A moulded cover over a motor's lead connections must seal to IP65 on a flat milled aluminium seat. Its rim is 30.8 mm wide and 28 mm long with a 1.6 mm wall, and stops at the two M2 screws hold it 0.8 mm off the seat; measured from the middle of the front edge, one screw lies outside the rim, while the other, 13.4 mm to the right and 14 mm back, has a 4 mm stop and needs the rim to bend inward round it. In the middle of the front the wall is open to the rim over 9.4 mm for the lead, whose TPU boot fills the opening and reaches 0.15 mm below the rim. Inside, an earth terminal of 5.5 mm diameter lies flat on the seat, 8.8 mm to the right and 21.8 mm back, and the rubber sleeve of the leads' window, 11 mm wide, 10.4 mm long and 0.8 mm high, has its middle 2.1 mm to the left and 20.3 mm back; 30,000 are needed a year.

The stops fix the gap at 0.8 mm, so a flat sheet of 1 mm is squeezed by 20% however hard the screws are turned. Under the lead's boot only 0.65 mm is left, so there boot and sheet share 0.35 mm of squeeze, at most 35% of the sheet. Nitrile rubber in that thickness is cut on a steel-rule die, which follows any outline without a mould.

The outside follows the rim, 30.8 by 28 mm. On the right a notch 4.6 mm wide runs in round the screw and its stop. The screw hole therefore stays outside the seal and can't leak into the cover.

The band is 2.5 mm wide everywhere, also round the notch. That is 0.9 mm more than the wall, so the rim still lands on rubber if the gasket lies a little askew. At the back it leaves just under 1 mm to the earth terminal, which must sit on bare metal. It leaves nothing to the window's sleeve, whose back edge lies 25.5 mm back like the band's inner edge; if they meet, the gasket can give way 0.3 mm to the back before its notch touches the stop.

The model, in CadQuery:

```python
"""Cover gasket."""

import cadquery as cq

CAP_H = 16.5  # encoder cap
BRACKET_L = 16  # rear bracket
HOUSING_L = 45  # joint face to mounting face
CAST_R = 1  # inside corners of the gasket
GASKET_T = 1
GASKET_W = 2.5
COVER_W = 30.8
COVER_X = 2.1  # off the middle
COVER_DEEP = 16  # mounting face to the cover's front
COVER_L = 28
COVER_SCREWS = (31, 14)  # apart, where the wall takes blind holes, and from the front
COVER_NOTCH = 4.6  # round the right screw and its stop
BRACKET_Z = CAP_H
HOUSING_Z = BRACKET_Z + BRACKET_L
FACE_Z = HOUSING_Z + HOUSING_L
COVER_Z = FACE_Z - COVER_DEEP
COVER_HOLES = [(side * COVER_SCREWS[0] / 2, COVER_Z - COVER_SCREWS[1]) for side in (-1, 1)]
NOTCH_SCREW = (COVER_HOLES[1][0] - COVER_X, COVER_Z - COVER_HOLES[1][1])


def screw_notch(width):
    return (
        cq.Workplane("XY")
        .center(NOTCH_SCREW[0] + COVER_W / 4, NOTCH_SCREW[1])
        .slot2D(COVER_W / 2 + width, width)
        .extrude(GASKET_T)
    )


opening = (
    cq.Workplane("XY")
    .center(0, COVER_L / 2)
    .rect(COVER_W - 2 * GASKET_W, COVER_L - 2 * GASKET_W)
    .extrude(GASKET_T)
    .edges("|Z")
    .fillet(CAST_R)
    .cut(screw_notch(COVER_NOTCH + 2 * GASKET_W))
)

gasket = (
    cq.Workplane("XY")
    .center(0, COVER_L / 2)
    .rect(COVER_W, COVER_L)
    .extrude(GASKET_T)
    .cut(screw_notch(COVER_NOTCH))
    .cut(opening)
)

result = gasket
```
